An indoor robot's front skirt is its bumper, and this frame carries the skirt, hangs level on four rubber mounts and may give way 6 mm in any direction before two fixed 16 mm pillars at (±108, -182) stop it; 200 are needed a year. From the robot's centre, y rearward, the mounts take M4 screws at (±108, -235) and (±267, -36), the skirt's lugs at (±66, -234) and about (±259, -57), and three sonar brackets have M4 pairs 16 mm apart at (0, -240) and (±177, -203). The skirt's inside is 581 mm wide and reaches y -257, two switches wait with their plungers at y -157.7 behind the pillars and open after 1.5 mm, and the drive can push with some 160 N once the pillars are met.

All the fixings lie in one plane, so the frame can be a flat horseshoe. I cut it by laser from 3 mm aluminium and powder coat it black. A band about 34 mm wide follows the skirt's inside at 4 mm distance and ends at y -22, just past the rear mounts.

Two eyes reach in from the band round the pillars. Their 28 mm holes leave 6 mm all round a 16 mm pillar, which is exactly the travel asked, in every direction. The eyes are 48 mm across, so 10 mm of metal surrounds each hole. Their rear edge stands at y -158, 0.3 mm from the plungers, and presses the switches without any added part.

When both pillars are met squarely, each eye takes 80 N, but a hit near one corner can put the whole 160 N on one eye. On 3 mm of edge against a round pillar even that, some 53 N per mm, is harmless. The other holes are 4.5 mm for M4. A bent or built-up frame would be stiffer, but the mounts and the skirt's own curve already hold this one flat.

The part in CadQuery (millimetres):

```python
"""Bumper frame. It carries the front skirt and its three sonars. Its two eyes lie round the front pillars, end its travel and press the switches."""

import math
import cadquery as cq

FRONT = -1
SIDES = (-1, 1)


def pair(x, y=0):
    return [(side * x, y) for side in SIDES]


CLEAR = {2.5: 2.9, 3: 3.4, 4: 4.5, 5: 5.5, 6: 6.6}
THICK_SHEET = 3
LEAN = 8
SCREEN_Z, CHEST_Y = 795, 195
WALL = 3.2
SKIN_DRAFT = 2.6


def chest_y(z):
    """How far the flat of the chest, and that of the back, stands from the middle."""
    return CHEST_Y - (z - SCREEN_Z) * math.tan(math.radians(LEAN))


BODY_ROWS = (
    (74, 220, 232, 90, 90), (100, 250, 252, 90, 90), (120, 264, 261, 90, 90), (150, 279, 266, 88, 88),
    (200, 290, 268, 84, 84), (270, 294, 265, 84, 84), (350, 294, chest_y(350), 92, 92), (420, 292, chest_y(420), 108, 112),
    (490, 289, chest_y(490), 127, 125), (560, 285, chest_y(560), 140, 125), (690, 274, chest_y(690), 140, 125),
    (820, 257, chest_y(820), 140, 125), (900, 241, chest_y(900), 140, 123), (980, 219, chest_y(980), 140, 112),
    (1035, 196, chest_y(1035), 140, 96), (1080, 167, 149, 104, 69), (1115, 126, 122, 52, 40),
    (1133, 82, 81, 21, 19), (1145, 32, 32, 10, 10))
WAIST_Z = 347
SONAR_Z = 277
SONAR_TURN = 57
BUMPER_LUG = (24, 34, 20)
LUG_X, LUG_TURN, LUG_EDGE = 66, 14, 7
BUMPER_TRAVEL = 6
MOUNT_LENGTH = 20
MOUNTS = pair(108, -235) + pair(267, -36)
FRAME_INSET, FRAME_END_Y, FRAME_EYE = 38, -22, 48
DECK_Z = WAIST_Z - THICK_SHEET
PILLARS, PILLAR_D = pair(108, -182), 16
DECK_GAP = 4
SONAR_FEET = pair(8, 25)


def row_at(rows, share):
    """The row at a share of the way up the outline, on curves that never overshoot the given rows."""
    steps = [math.hypot(b[0] - a[0], b[1] - a[1]) for a, b in zip(rows, rows[1:])]
    rates = [[(v - u) / h for u, v in zip(a, b)] for a, b, h in zip(rows, rows[1:], steps)]
    inner = [[2 * p * q / (p + q) if p * q > 0 else 0 for p, q in zip(a, b)] for a, b in zip(rates, rates[1:])]
    slopes = [rates[0], *inner, rates[-1]]
    run, k = share * sum(steps), 0
    while k < len(steps) - 1 and run > steps[k]:
        run, k = run - steps[k], k + 1
    t, h = run / steps[k], steps[k]
    return [(1 + 2 * t) * (1 - t) ** 2 * a + t * (1 - t) ** 2 * h * p + t * t * (3 - 2 * t) * b + t * t * (t - 1) * h * q
            for a, b, p, q in zip(rows[k], rows[k + 1], slopes[k], slopes[k + 1])]


def skin_point(rows, side, share, turn, inset=0):
    """A point of the right flank, from the seam (turn 0) to the flat (turn 90), inset under the surface."""
    z, half, depth, front_flat, rear_flat = row_at(rows, share)
    flat = front_flat if side == FRONT else rear_flat
    lean = max(row[2] for row in rows) * math.tan(math.radians(SKIN_DRAFT))
    sin, cos = math.sin(math.radians(turn)), math.cos(math.radians(turn))
    point = cq.Vector(flat + (half - flat - lean * sin) * cos, side * depth * sin, z)
    if inset:
        up = skin_point(rows, side, share + 0.001, turn) - skin_point(rows, side, share - 0.001, turn)
        along = skin_point(rows, side, share, turn + 0.1) - skin_point(rows, side, share, turn - 0.1)
        point = point + up.cross(along).normalized() * (side * inset)
    return point


def share_at(rows, z):
    low, high = 0, 1
    while high - low > 1e-8:
        middle = (low + high) / 2
        low, high = (middle, high) if row_at(rows, middle)[0] < z else (low, middle)
    return low


def on_skin(z, turn, hand=1):
    """An upright place on the body's front flank, with its -Y pointing out."""
    share = share_at(BODY_ROWS, z)
    point = skin_point(BODY_ROWS, FRONT, share, turn)
    along = skin_point(BODY_ROWS, FRONT, share, turn - 0.1) - skin_point(BODY_ROWS, FRONT, share, turn + 0.1)
    angle = hand * round(math.degrees(math.atan2(along.y, along.x)))
    return cq.Location((hand * point.x, point.y, z), (0, 0, 1), angle)


def waist_outline(z, gap):
    """The front half of the inside of the shells at a height, less a gap, in lines and arcs."""
    share = share_at(BODY_ROWS, z)
    points = [skin_point(BODY_ROWS, FRONT, share, turn, WALL + gap) for turn in range(0, 91, 15)]
    right = [(round(p.x, 1), round(p.y, 1) if k else 0) for k, p in enumerate(points)]
    left = [(-x, y) for x, y in reversed(right)]
    outline = cq.Workplane("XY").moveTo(*right[0])
    for k in range(0, 6, 2):
        outline = outline.threePointArc(right[k + 1], right[k + 2])
    outline = outline.lineTo(*left[0])
    for k in range(0, 6, 2):
        outline = outline.threePointArc(left[k + 1], left[k + 2])
    return outline.close()


def in_plan(places, points):
    """Where the points of each place lie, seen from above."""
    return [(place * cq.Location((x, y, 0))).toTuple()[0][:2] for place in places for x, y in points]


FRONT_SONARS = [on_skin(SONAR_Z, SONAR_TURN, -1), on_skin(SONAR_Z, 90, 0), on_skin(SONAR_Z, SONAR_TURN, 1)]
FRAME_TOP = DECK_Z - MOUNT_LENGTH
FRAME_Z = FRAME_TOP - THICK_SHEET
FRONT_LUGS = ([cq.Location((hand * LUG_X, 0, 0)) * on_skin(FRAME_Z, 90, 0) for hand in SIDES]
              + [on_skin(FRAME_Z, LUG_TURN, hand) for hand in SIDES])
FRONT_LUG_SCREWS = in_plan(FRONT_LUGS, [(0, BUMPER_LUG[1] - LUG_EDGE)])

frame = (
    waist_outline(FRAME_Z, DECK_GAP).extrude(THICK_SHEET)
    .cut(waist_outline(FRAME_Z, FRAME_INSET).extrude(THICK_SHEET))
    .cut(cq.Workplane("XY", origin=(0, FRAME_END_Y, 0))
         .box(600, -2 * FRAME_END_Y, THICK_SHEET, centered=(True, False, False)))
)

eye = (
    cq.Workplane("XY")
    .moveTo(-FRAME_EYE / 2, -FRAME_EYE)
    .lineTo(FRAME_EYE / 2, -FRAME_EYE)
    .lineTo(FRAME_EYE / 2, 0)
    .threePointArc((0, FRAME_EYE / 2), (-FRAME_EYE / 2, 0))
    .close()
    .extrude(THICK_SHEET)
)
for x, y in PILLARS:
    frame = frame.union(eye.translate((x, y, 0)))

frame = (
    frame
    .faces(">Z").workplane(origin=(0, 0, 0))
    .pushPoints(PILLARS)
    .hole(PILLAR_D + 2 * BUMPER_TRAVEL)
    .faces(">Z").workplane(origin=(0, 0, 0))
    .pushPoints(MOUNTS + FRONT_LUG_SCREWS + in_plan(FRONT_SONARS, SONAR_FEET))
    .hole(CLEAR[4])
)

result = frame
```
